Each row of bricks in our clamp is pressed by a small block of its own, which a spring pushes forward from a beam. Design the block. Rows lie 115 mm apart, and neighbouring blocks move separately.

Heights are from the bricks' underside. The block is guided by two shoulder screws (10 mm shoulder, M8 thread 13 mm long), 96 mm apart at 28 mm height. Midway between them presses a coil spring of 27 mm outside diameter, with 510 to 1,090 N; it must not wander. In front, a rubber pad of 105 × 12 × 8 mm is bonded on with its middle at 14 mm height. The block travels 18 mm. Nothing hard may come below 5 mm. Low weight helps, as it counts against the robot's payload. 2,100 a year.

Weight and a simple shape point to aluminium flat bar: 113 × 40 × 16 mm, sawn to length and anodised against the dust. At 113 mm wide it leaves 2 mm to the next shoe, so rows never drag each other. It spans 8 to 48 mm in height, which puts screws and spring on its middle line and the pad along its lower edge.

The spring sits in a milled pocket, 28 mm across and 10 mm deep, which keeps it in place. Beside the pocket 12 mm of full thickness remains. Counting only that, 1,090 N spread over the 105 mm pad bends the shoe with 14 N m, or 28 MPa.

The M8 threads go right through, so all 13 mm of screw thread is held in aluminium. The pad pushes 14 mm below the spring, a tilting moment of up to 15 N m, which the two shoulder screws take in their guides.

The model, in CadQuery:

```python
"""Jaw shoe, laid on its front: Z points back to the beam, and Y = 0 lies 28 mm above the bricks' underside."""

import cadquery as cq

ROW_PITCH = 115
SHOE = (ROW_PITCH - 2, 40, 16)
SHOE_SPRING_OD = 27
SHOE_SCREW_D = 8
SHOE_TAPS = [(48, 0), (-48, 0)]
SHOE_POCKET = (SHOE_SPRING_OD + 1, 10)  # d, depth

# Long along X, thick along Z, about its middle.
result = (
    cq.Workplane("XY")
    .box(*SHOE)
    .faces(">Z")
    .workplane(origin=(0, 0, 0))
    .hole(*SHOE_POCKET)
    .faces(">Z")
    .workplane(origin=(0, 0, 0))
    .pushPoints(SHOE_TAPS)
    .hole(SHOE_SCREW_D)
)
```
